This is the rear half of a robot's body shell. A battery stands out through it, and a separate cover goes over the battery afterwards. Heights count from the hip axes and depths backward from the waist axis, in whose plane the front half of the shell meets this one. The trunk's rear plate has its face at 56 mm and can take screws 117 mm from the middle at 116 mm height and 124 mm from the middle at 372 mm. The feet of the battery's rails lie on it, 3 mm thick, and can take one a side at 117 mm, 253 mm up. Battery and rails are 200 mm wide and reach from 104 to 336 mm in height, with plugs just above. The heads of the battery's screws stand 5 mm out of the rails on each side, and this part has to pass over them. The battery's cover hides 113 mm each side of the middle, from 93 to 397 mm. A shoulder hub 50 mm across, from a 78 mm mount, comes out at 405 mm on each side. The trunk's frame, 248 mm wide, stands through the shell's floor down to 88 mm, with screw heads that reach 60 mm back. Under the floor turns the apron, the hips' cover, whose flat deck lies at 87 mm. A collar round the neck, 163 mm wide at the seam and reaching 62 mm back, closes the top. 100 a year, plus spares.

A large panel that will need spares is worth a mould, so it's PC-ABS, 3 mm thick, painted, and drawn straight to the rear. The shell is widest at the seam and narrows from there, which gives the flanks their draft. The inside is an offset of the outside, 3 mm deep and square to the surface. Merely scaling the outside and shifting it down would thin the wall to about 2 mm on the flanks, some 315 mm up, and leave over 3.5 mm where the back rounds over at the top and about 4 mm on the swells round the shoulders. That would shrink unevenly. Shoulder holes of 88 mm and vents of 16 mm lie on the seam, so each is an open half circle and needs no side core.

The window for the battery is about 212 mm wide and reaches from 100 to 356 mm in height. That clears the rails by 6 mm a side and the screw heads on them by about 1 mm, leaves room for the plugs and stays under the battery's cover. Its edges lean 3.5° so the mould lets go.

Six M4 screws sit at the bottom of deep wells, because the plate is far inside the shell. Pins in the mould form the wells, 7.8 mm wide at the bottom, enough for a screw head. A part this size won't shrink the same every time, so the holes are 4.8 mm instead of the usual 4.5.

CAD program (CadQuery, mm):

```python
"""Back."""

import math
import cadquery as cq

SHOULDER_Z = 405


def both(*corners):
    """The corners of a right half, followed by their mirror images."""
    return [*corners, *((-x, y) for x, y in corners[::-1])]


def pairs(*spots):
    return [(s * x, y) for x, y in spots for s in (-1, 1)]


TRUNK_Y, TRUNK_PLATE = 50, 6  # inner faces and thickness of the trunk's two plates
TRUNK_OUT = TRUNK_Y + TRUNK_PLATE
RAIL_T = 3
RAIL_Z = 220

# y of the plane that the heads bear on, what the screws clamp, and their places (x, z)
BACK_SCREWS = (TRUNK_OUT + 3, 3, pairs((117, 116), (124, 372)))
FLANK_SCREWS = (TRUNK_OUT + RAIL_T + 3, RAIL_T + 3, pairs((117, RAIL_Z + 33)))  # through the back and the rail's foot
SEAM = 0.8
DRAFT = 1
SLOPE = math.tan(math.radians(DRAFT))
TRUNK_SKIN = [(88, -143, 88, -129, 142, 10, 108, 0.86, 0.62), (150, -149, 87, -134, 138, 10, 104, 0.86, 0.62), (235, -165, 87, -149, 141, 10, 105, 0.86, 0.6),
              (290, -172, 92, -154, 152, 10, 109, 0.86, 0.55), (335, -168, 106, -143, 166, 10, 115, 0.84, 0.52), (365, -159, 128, -119, 168, 10, 118, 0.82, 0.55),
              (390, -146, 151, -84, 167, 10, 114, 0.8, 0.6), (420, -119, 152, -62, 164, 10, 99, 0.8, 0.6), (445, -82, 147, -42, 158, 8, 72, 0.8, 0.6),
              (458, -49, 139, -25, 149, 5, 44, 0.8, 0.6), (464, -18, 122, -9, 130, 2, 17, 0.8, 0.6)]


def even(rows):
    """Rows at even steps, on curves that pass through the given ones and never overshoot them."""
    steps = [math.hypot(b[0] - a[0], max(abs(b[i] - a[i]) for i in (1, 4, 6))) for a, b in zip(rows, rows[1:])]
    rates = [[(v - u) / h for u, v in zip(a, b)] for a, b, h in zip(rows, rows[1:], steps)]
    slopes = [rates[0], *([2 * p * q / (p + q) if p * q > 0 else 0 for p, q in zip(a, b)] for a, b in zip(rates, rates[1:])), rates[-1]]
    out, count = [], 2 * len(rows)
    for i in range(count):
        s, k = i * sum(steps) / (count - 1), 0
        while k < len(steps) - 1 and s > steps[k]:
            s, k = s - steps[k], k + 1
        t, h = s / steps[k], steps[k]
        out.append([(1 + 2 * t) * (1 - t) ** 2 * a + t * (1 - t) ** 2 * h * p + t * t * (3 - 2 * t) * b + t * t * (t - 1) * h * q
                    for a, b, p, q in zip(rows[k], rows[k + 1], slopes[k], slopes[k + 1])])
    return out


def section(z, front, crease_x, crease_y, half, widest, back, full, flank):
    """A crowned front panel between two creases, and one curve round both flanks and the back."""

    def along(poles, t):
        return poles[0] if len(poles) == 1 else along([a + (b - a) * t for a, b in zip(poles, poles[1:])], t)

    side = [cq.Vector(crease_x, crease_y, z), cq.Vector(half, widest + flank * (crease_y - widest), z), cq.Vector(half, widest, z)]
    rear = [side[-1], cq.Vector(half, widest + full * (back - widest), z), cq.Vector(full * half, back, z), cq.Vector(0, back, z)]
    points = [along(side, k / 3) for k in range(3)] + [along(rear, k / 4) for k in range(5)]
    points += [cq.Vector(-p.x, p.y, z) for p in points[-2::-1]]
    panel = [points[-1], cq.Vector(0, 2 * front - crease_y, z), points[0]]
    return [along(panel, k / 2) for k in range(3)], points


def skin(rows, wall=0.0):
    """The solid through the rows, or with a wall the room in it. The wall is measured square to the surface."""
    rings = [[*panel[:2], *points[:-1]] for panel, points in (section(*row) for row in even(rows))]
    wires, count = [], len(rings[0])
    for below, ring, above in zip([rings[0], *rings], rings, [*rings[1:], rings[-1]]):
        normals = [(ring[(i + 1) % count] - ring[i - 1]).cross(above[i] - below[i]).normalized() for i in range(count)]
        drop = wall * normals[count // 2 + 1].z  # that of the back's middle, for the whole section, so that it stays level
        inner = [p - cq.Vector(n.x, n.y, 0) * ((wall - drop * n.z) / (1 - n.z**2)) - cq.Vector(0, 0, drop) for p, n in zip(ring, normals)]
        runs = (inner[:3], [*inner[2:], inner[0]])
        wires.append(cq.Wire.assembleEdges([cq.Edge.makeSpline(run, parameters=[float(k) for k in range(len(run))]) for run in runs]))
    return cq.Solid.makeLoft(wires)


TRUNK_WALL = 3
SHOULDER_HOLE = 88
COARSE_HOLE = 4.8  # M4, ISO 273; it takes up the scatter of the back's shrinkage
COLLAR = both((62, -112), (84, 8.5), (58, 62))  # rounded by 60 at the sides and by 40 elsewhere
BACK_SKIN = [(*row[:5], -1.6 * row[5], *row[6:]) for row in TRUNK_SKIN]  # widest ahead of the seam, for draft
HEM = TRUNK_SKIN[0][0] + 2  # lower edge of the battery's cover
PACK_HALF = 116
SHOULDER_RIM = ((124, 362, 88, 86), (172, 396, 62, 61))  # swells round each shoulder: x, z of the middle, half depth, half height
RIM_INSET = (1.14, 1.3, 0.28)  # of the room's ovals, in walls: off the half depth, off the half height, and upward; the swells lean, and this keeps their wall true
RIM_FACE = 167.5


def shoulder_rims(wall):
    off_depth, off_height, up = (wall * share for share in RIM_INSET)
    swells = []
    for s in (-1, 1):
        ovals = [
            cq.Wire.makeEllipse(deep - off_depth, high - off_height, cq.Vector(s * x, 0, z + up), cq.Vector(1, 0, 0), cq.Vector(0, -1, 0))
            for x, z, deep, high in SHOULDER_RIM
        ]
        swells.append(cq.Solid.makeLoft(ovals, True))
    face = RIM_FACE - wall
    limits = (
        cq.Workplane("XY", origin=(0, 0, 280))
        .polyline(both((face - 200 * SLOPE, -100), (face, 0), (face - 200 * SLOPE, 100)))
        .close()
        .extrude(200)
    )
    return cq.Workplane(obj=swells[0]).union(swells[1]).intersect(limits)


def trunk_half(wall=0):
    """The solid of the back, or the room in it. Its floor slides over the apron's deck, so the waist opens no gap."""
    top, start, floor = TRUNK_SKIN[-1][0] - 0.2 - wall, SEAM / 2 - wall, TRUNK_SKIN[0][0] + 0.2 + wall
    limits = (
        cq.Workplane("YZ")
        .polyline([(start, floor), (180, floor + 1.9), (180, top - 180 * SLOPE), (start, top)])
        .close()
        .extrude(200, both=True)
    )
    half = cq.Workplane(obj=skin(BACK_SKIN, wall)).union(shoulder_rims(wall)).intersect(limits)
    if wall == TRUNK_WALL:
        half = half.faces("<Z").edges("not %LINE").fillet(wall / 2)
    return half


def trunk_openings():
    shoulders = cq.Workplane("YZ").center(0, SHOULDER_Z).circle(SHOULDER_HOLE / 2).extrude(200, both=True)
    vents = cq.Workplane("YZ").pushPoints([(0, 150), (0, 128)]).circle(16 / 2).extrude(200, both=True)
    collar = (
        cq.Workplane("XY", origin=(0, 0, 410))
        .polyline(COLLAR)
        .close()
        .offset2D(SEAM, "intersection")
        .extrude(90)
        .edges(">X or <X")
        .fillet(60 + SEAM)
        .edges("|Z and (>Y or <Y)")
        .fillet(40 + SEAM)
    )
    frame = (  # round the frame
        cq.Workplane("XY", origin=(0, 0, 80))
        .polyline(both((125, -TRUNK_OUT - 5), (129, 0), (125, TRUNK_OUT + 5)))
        .close()
        .extrude(HEM + 4 - 80)
    )
    return shoulders.union(vents).union(collar).union(frame)


def back_window():
    """For the battery, behind its cover."""
    low, high = HEM + 12, 354
    opening = cq.Sketch().rect(2 * (PACK_HALF - 12), high - low).vertices().fillet(8)
    return cq.Workplane("XZ", origin=(0, 140, (low + high) / 2)).placeSketch(opening).extrude(100, taper=-3.5)


def back_wells(start, d):
    """Moulded bosses or wells, d across at start and wider toward the outside."""
    length = 70 - start
    return cq.Compound.makeCompound([
        cq.Solid.makeCone(d / 2, d / 2 + length * SLOPE, length, cq.Vector(x, y + start, z), cq.Vector(0, 1, 0))
        for y, _, spots in (BACK_SCREWS, FLANK_SCREWS)
        for x, z in spots
    ])


room = trunk_half(TRUNK_WALL).cut(back_wells(-TRUNK_WALL, 11.4))
back = trunk_half().cut(room).cut(trunk_openings()).cut(back_window()).cut(back_wells(0, 7.8))
for y, grip, spots in (BACK_SCREWS, FLANK_SCREWS):
    back = back.cut(cq.Workplane("XZ", origin=(0, y, 0)).pushPoints(spots).circle(COARSE_HOLE / 2).extrude(grip))

result = back
```
